- Job: close the corner recess round a safety laser scanner on a mobile robot, so that no finger reaches the wheel behind.
- Datum: robot centre at floor level, x across, y lengthwise, z up; mm.
- Above: a floor plate, underside at z = 192, with M4 threads at (−151, −437) and (−205, −391). Screws go in from below.
- Outside: a sheet skirt, inner faces at x = −288.5 and y = −479.5, corner radius 64.5, top edge at z = 136.
- Beside: the neighbouring slot floor and light bands end at x = −140 and y = −335. The slot floor's underside is at z = 141.
- Scanner: 60 × 60 body, turned 45°, its back 4 behind the point (−224, −415), and its front toward the corner. It must see out above z = 139.
- Behind: the turning wheel, which also rocks a little. At z = 136 it keeps within x = −249 to −167, and reaches y = −373.
- Load: a finger's push. Dry indoor air.
- 100 a year.

The pocket has to be a floor and a back wall at once, and hang from two screws that can only be reached from below.

I print it in PA12 powder and paint it. The bent wall, floor and lugs come out as one piece, and 100 a year would not repay a mould.

The floor is 2.5 mm thick, from z = 133.5 to 136, so it stays under the scanner's view. Its cut-out leaves 1.5 mm round the scanner and is open toward the corner. The 2.5 mm wall rises to the plate at z = 192. Its long side stands at y = −380, 7 mm clear of the wheel. Its short side, which runs past the wheel's outer face from x = −250 to −255, clears the wheel by only about 2 mm.

Two 18 × 18 × 4 mm lugs at the wall's top take the M4 screws. Below each, a 6 mm hole in the floor lets the hex key through. The outline stays 0.5 mm off the skirt and the neighbouring parts, so that it goes in without trimming.

Along its edge at y = −335.5 the floor has a lip, 2.5 mm thick and 2.5 mm high. Without it, the slot floor's underside would be 5 mm above my floor there, and the wheel comes within 8.5 mm of that slot, where ISO 13857 asks for 10 mm. The lip's top at z = 138.5 stays under the scanner's view, and the slot shrinks to 2.5 mm, which needs only 2 mm of distance.

CAD program (FreeCAD, mm):

```python
"""Scanner pocket. Shuts the scanner's corner, so that no finger reaches the wheel behind it."""

import math
import FreeCAD as App
import Part
from FreeCAD import Vector

CLEARANCE = {2: 2.4, 2.5: 2.9, 3: 3.4, 4: 4.5, 5: 5.5, 6: 6.6, 8: 9}
BASE_L = 1000
BASE_W = 618
BUMPER_T = 19
HALF_L, HALF_W = BASE_L / 2 - BUMPER_T, BASE_W / 2 - BUMPER_T
SKIN = 1.5
SKIRT_R = 66
SLOT_Z = (143, 192)
SLOT_INSET = 32
LIGHT_BAND_T = 3
SCANNER_GAP, POCKET_Z, POCKET_BACK, POCKET_T = (140, 335), 136, 380, 2.5  # where the slot's floor and band end at a scanner's corner
POCKET_LIP = (2.5, 2.5)  # thickness, and height, which stays under the scanner's view
SCANNER = (60, 60, 86)
SCANNER_OUT = 26
Z = Vector(0, 0, 1)


def both(size, about=0):
    return (about - size, about + size)


def drilled(d, depth, points):
    """Cutters for holes that go down from their mouths."""
    return [Part.makeCylinder(d / 2, depth, Vector(x, y, z - depth)) for x, y, z in points]


def outline_of(corners, z):
    """A face through corners (u, v) or (u, v, radius)."""
    spots = [Vector(c[0], c[1], z) for c in corners]
    bends = []  # start, middle and end of each corner's arc
    for i, (p, c) in enumerate(zip(spots, corners)):
        radius = c[2] if len(c) > 2 else 0
        if not radius:
            bends.append((p, None, p))
            continue
        a = (spots[i - 1] - p).normalize()
        b = (spots[(i + 1) % len(spots)] - p).normalize()
        half = a.getAngle(b) / 2
        reach = radius / math.tan(half)
        middle = p + (a + b).normalize() * (radius / math.sin(half) - radius)
        bends.append((p + a * reach, middle, p + b * reach))
    edges = []
    for (start, middle, end), following in zip(bends, bends[1:] + bends[:1]):
        if middle:
            edges.append(Part.Arc(start, middle, end).toShape())
        edges.append(Part.LineSegment(end, following[0]).toShape())
    return Part.Face(Part.Wire(edges))


def block(xs, ys, zs, r=0):
    """A block between three pairs of coordinates, its upright edges rounded by r."""
    corners = [(xs[0], ys[0], r), (xs[1], ys[0], r), (xs[1], ys[1], r), (xs[0], ys[1], r)]
    return outline_of(corners, zs[0]).extrude(Z * (zs[1] - zs[0]))


INNER_L, INNER_W = HALF_L - SKIN, HALF_W - SKIN
SCANNER_FRAME = App.Placement(Vector(SKIRT_R - HALF_W, SKIRT_R - HALF_L, 0), App.Rotation(Z, -45))  # -y looks out of the corner
BAND_X = HALF_W - SLOT_INSET
BAND_Y = HALF_L - SLOT_INSET
POCKET_SCREWS = [(-151, -437, SLOT_Z[1]), (-205, -391, SLOT_Z[1])]
SCANNER_BACK = SCANNER[1] / 2 - SCANNER_OUT


def folded(path, t, z0, z1):
    """A wall along a path of corners (u, v, radius on the path); it lies to the path's left, where the radius is t less."""
    spots = [Vector(c[0], c[1], 0) for c in path]
    lefts = [Z.cross(b - a).normalize() for a, b in zip(spots, spots[1:])]
    inner = [p + (a + b) * (t / (1 + a.dot(b))) for p, a, b in zip(spots, [lefts[0], *lefts], [*lefts, lefts[-1]])]
    back = [(p.x, p.y, c[2] - t if len(c) > 2 else 0) for p, c in zip(inner, path)][::-1]
    return outline_of([*path, *back], z0).extrude(Z * (z1 - z0))


near, far, out_x, out_y = -SCANNER_GAP[0] - 0.5, -SCANNER_GAP[1] - 0.5, 0.5 - INNER_W, 0.5 - INNER_L
wall = [(near, LIGHT_BAND_T - BAND_Y), (near, -POCKET_BACK, 6), (-250, -POCKET_BACK, 4), (LIGHT_BAND_T - BAND_X, far)]

floor = outline_of([(near, out_y), *wall[1:], (out_x, far), (out_x, out_y, SKIRT_R - SKIN - 0.5)], POCKET_Z - POCKET_T).extrude(Z * POCKET_T)
scanner = block(both(SCANNER[0] / 2 + 1.5), (-SKIRT_R, SCANNER_BACK + 1.5), both(POCKET_T, POCKET_Z), 4)
pocket = floor.cut(scanner.transformed(SCANNER_FRAME.toMatrix()))

parts = [folded(wall, POCKET_T, POCKET_Z, SLOT_Z[1])]
parts.append(block((out_x, wall[-1][0]), (far - POCKET_LIP[0], far), (POCKET_Z, POCKET_Z + POCKET_LIP[1])))  # keeps fingers from the wheel under the next slot floor
for x, y, z in POCKET_SCREWS:
    parts.append(block(both(9, x), both(9, y), (z - 4, z), 2))
pocket = pocket.multiFuse(parts).removeSplitter()

holes = drilled(CLEARANCE[4], 4, POCKET_SCREWS) + drilled(6, POCKET_T, [(x, y, POCKET_Z) for x, y, _ in POCKET_SCREWS])
for hole in holes:
    pocket = pocket.cut(hole)

result = pocket.removeSplitter()
Part.show(result)
```
